This piece closes the top of a machine column and carries the head on which two welding arms hinge. The column is steel tube, 150 square with a 6 mm wall. The head comes down on it with a flat machined seat, 178 mm wide. From the column's axis, the head has clearance holes for M16 screws at (±58, ±58), driven from above, and sliding holes for two 8 mm dowels at (0, ±74). The dowels stand half of their 20 mm in each piece.

The screws are tightened to 115 kN each; the arms pull one of them with 88 kN at most. Two 7 mm cables pass up the middle. The head must come off and return to the same place. Sixty a year.

The screws need threads, and nobody can reach a nut inside the column, so the plate itself is tapped. At 19 mm thick it gives M16 more than one diameter of thread. Drawn up to 115 kN, the thread shears with about 160 MPa, which S355 bears.

The outline is 175 square with 15 mm corners. It stands 12.5 mm past the column all round, which leaves a ledge for the weld. I plasma cut it with a 40 mm hole in the middle for the cables.

Welding pulls a plate out of flat, so the top is faced only once it is on the column. The four threads and two dowel holes follow. The dowel holes are reamed to 7.97 for a press fit, so the dowels stay here when the head is lifted. They are blind, 10 mm deep. The seat stays bare of paint.

The part in build123d (millimetres):

```python
"""Column flange."""

from collections import namedtuple
from build123d import *

UP = (0, 0, 1)
DOWN = (0, 0, -1)
LOW = (Align.CENTER, Align.CENTER, Align.MIN)
CUT = Mode.SUBTRACT
PITCH = {3: 0.5, 4: 0.7, 5: 0.8, 6: 1, 8: 1.25, 10: 1.5, 12: 1.75, 16: 2}  # ISO coarse threads
DOWEL, DOWEL_L, DOWEL_FIT = 8, 20, 0.03  # ISO 8734; its holes are reamed this much under where it is pressed, and over where it slides
DRILL_POINT = 0.3  # length of a 118 degree point, in diameters
Bore = namedtuple("Bore", "at way d depth through pitch ream flat", defaults=(True, 0, False, False))


def tapped(at, way, thread, depth, through=True, flat=False):
    """A tapped hole; thread is a coarse size, or (diameter, pitch). A flat one has no drill point."""
    d, pitch = thread if isinstance(thread, tuple) else (thread, PITCH[thread])
    return Bore(at, way, d, depth, through, pitch, flat=flat)


def core_of(bore):
    """The tap drill, and how deep it goes."""
    return round(bore.d - bore.pitch, 1), bore.depth + (0 if bore.through else 1.5 if bore.flat else 1.7) * bore.pitch


def corners(x, y):
    return [(-x, -y), (x, -y), (x, y), (-x, y)]


PLATE_T, FLANGE, FLANGE_R, HEAD_BOLT = 20, 175, 15, 58
FACING = 1
HEAD_DOWEL = 74
FLANGE_PORT = 40
FLANGE_T = PLATE_T - FACING


def facing(at, way, x=None):
    """A place whose z points that way."""
    return Plane(origin=at, x_dir=x, z_dir=way).location


def peg(at, way, d, length, mode=Mode.ADD):
    with Locations(facing(at, way)):
        Cylinder(d / 2, length, align=LOW, mode=mode)


def pad(plane, width, height, radius, length, mode=Mode.ADD):
    """A rounded rectangle, extruded."""
    with BuildSketch(plane) as outline:
        RectangleRounded(width, height, radius)
    extrude(outline.sketch, amount=length, dir=plane.z_dir, mode=mode)


def drill(bores):
    for bore in bores:
        d, depth = core_of(bore) if bore.pitch else (bore.d, bore.depth)
        peg(bore.at, bore.way, bore.d, bore.depth, CUT)
        if not bore.through:
            with Locations(facing(bore.at, bore.way)):
                Cylinder(d / 2, depth, align=LOW, mode=CUT)
                if not bore.flat:
                    with Locations((0, 0, depth)):
                        Cone(d / 2, 0, DRILL_POINT * d, align=LOW, mode=CUT)


FLANGE_HOLES = [*[tapped((x, y, FLANGE_T), DOWN, 16, FLANGE_T) for x, y in corners(HEAD_BOLT, HEAD_BOLT)],
                *[Bore((0, side * HEAD_DOWEL, FLANGE_T), DOWN, DOWEL - DOWEL_FIT, DOWEL_L / 2, False, ream=True) for side in (-1, 1)]]

with BuildPart() as flange:
    pad(Plane.XY, FLANGE, FLANGE, FLANGE_R, FLANGE_T)
    peg((0, 0, 0), UP, FLANGE_PORT, FLANGE_T, CUT)
    drill(FLANGE_HOLES)

result = flange.part
```
